Push-on end for the landing runners of a farm drone. The machine rests on these caps, and they take the first blow of a landing.

- Runner: aluminium tube, 30 mm outside, cut square, with at least 100 mm free at each end.
- The caps must hold the tube at least 2.5 mm off flat ground.
- Up to 270 N on one cap in a hard landing.
- They must not slip off when the drone is dragged, yet come off by hand when worn, without tools or glue.
- Sun, mud and crop chemicals.
- Needed: 800 a year, plus spares.

EPDM rubber stands sun, water and most crop chemicals, and it stretches, which is how the cap stays on. The bore is 29.6 mm for a 30 mm tube. That small stretch acts over 54 mm of length, nearly two diameters, so a sideways drag cannot tilt the cap and walk it off. A chamfer at the mouth helps it start.

The outside is 36 mm, so the tube hangs 3 mm above flat ground and the rubber takes the wear. A 4 mm floor covers the tube's sawn edge, which would cut through a thin one, and its outer edge is rounded to 2 mm so that it slides over stubble.

It is pressed from a charge of rubber in a simple two-part mould that opens at the cap's mouth. The straight core pulls out of the soft part without any slides.

CAD program (OpenSCAD, mm):

```openscad
// Skid cap.

$fn = 96;

SKID_D = 30;
SKID_CAP_D = 36;
SKID_CAP_L = 58;
SKID_CAP_END = 4;

bore_r = SKID_D / 2 - 0.2;
mouth_chamfer = 0.8;
end_round = 2;

// The half section of a turned piece.
module half_section() {
    polygon(concat(
        [[0, 0]],
        [for (i = [0 : $fn / 4])
            let (a = -90 + i * 360 / $fn)
            [SKID_CAP_D / 2 - end_round + end_round * cos(a),
             end_round + end_round * sin(a)]],
        [
            [SKID_CAP_D / 2, SKID_CAP_L],
            [bore_r + mouth_chamfer, SKID_CAP_L],
            [bore_r, SKID_CAP_L - mouth_chamfer],
            [bore_r, SKID_CAP_END],
            [0, SKID_CAP_END]
        ]
    ));
}

rotate_extrude() half_section();
```
